Cam rollers in an indexing table turn on needles round studs that hang from a plate. Something at the stud's lower end has to keep roller and needles on. Datum: the stud's axis and its lower end face.
- Stud: 18 mm across, with an M6 thread 10 mm deep in its end.
- The needles fill the space between 18 and 22 mm diameter and start at the end face.
- The roller, 22 mm inside and 32 mm outside, rests on this part and turns on it.
- The cam's shaft passes 5 mm below the end face. The flanks of its rib pass 16 mm from the stud's axis.
- Gear oil stands 8.5 mm above the end face. It must get in to the needles, though the resting roller closes the gap below and the gap above lies out of the oil.
- Twelve go into each of 400 tables a year.

The space under the stud decides the shape: a flat disc 4 mm thick, which stays 1 mm clear of the cam's shaft. An M6 countersunk screw sinks into it completely, where a button head, 3.3 mm high, would strike the shaft.

At 27 mm across, the disc reaches 2.5 mm beyond the roller's bore and so carries it. It also keeps 2.5 mm away from the rib's flanks; a disc as wide as the roller would rub on them.

Three 2 mm holes on a 20 mm circle open exactly into the ring of space between 18 and 22 mm, so oil rises straight to the needles.

The roller turns on the disc's upper face, which must resist wear, while the thin part round the countersink should stay tough. That suits 16MnCr5, turned from bar, case hardened 0.5 mm deep except round the screw, and ground on the face that carries the roller.

CAD program (CadQuery, mm):

```python
"""End ring, drawn upside down: z = 0 is its upper face, on the stud's end and under the roller, and z counts downward."""

import cadquery as cq

CLEARANCE = {5: 5.5, 6: 6.6, 8: 9}
BREAK = 0.3
END_RING_D = 27
OIL_HOLE_D, OIL_HOLE_CIRCLE = 2, 20  # in the end ring, under the needles
DISC_T = 4
DISC_SINK_D = 2.24 * 6


def disc(d, inner_edge=BREAK):
    """A retaining disc with the countersink for ISO 10642 M6."""
    return (
        cq.Workplane("XY")
        .circle(d / 2)
        .extrude(DISC_T)
        .faces("<Z")
        .edges()
        .chamfer(inner_edge)
        .faces(">Z")
        .edges()
        .chamfer(0.8)
        .faces(">Z")
        .workplane(origin=(0, 0, DISC_T))
        .cskHole(CLEARANCE[6], DISC_SINK_D, 90)
    )


end_ring = (
    disc(END_RING_D)
    .faces(">Z")
    .workplane(origin=(0, 0, DISC_T))
    .polarArray(OIL_HOLE_CIRCLE / 2, 0, 360, 3)
    .hole(OIL_HOLE_D)
)

result = end_ring
```
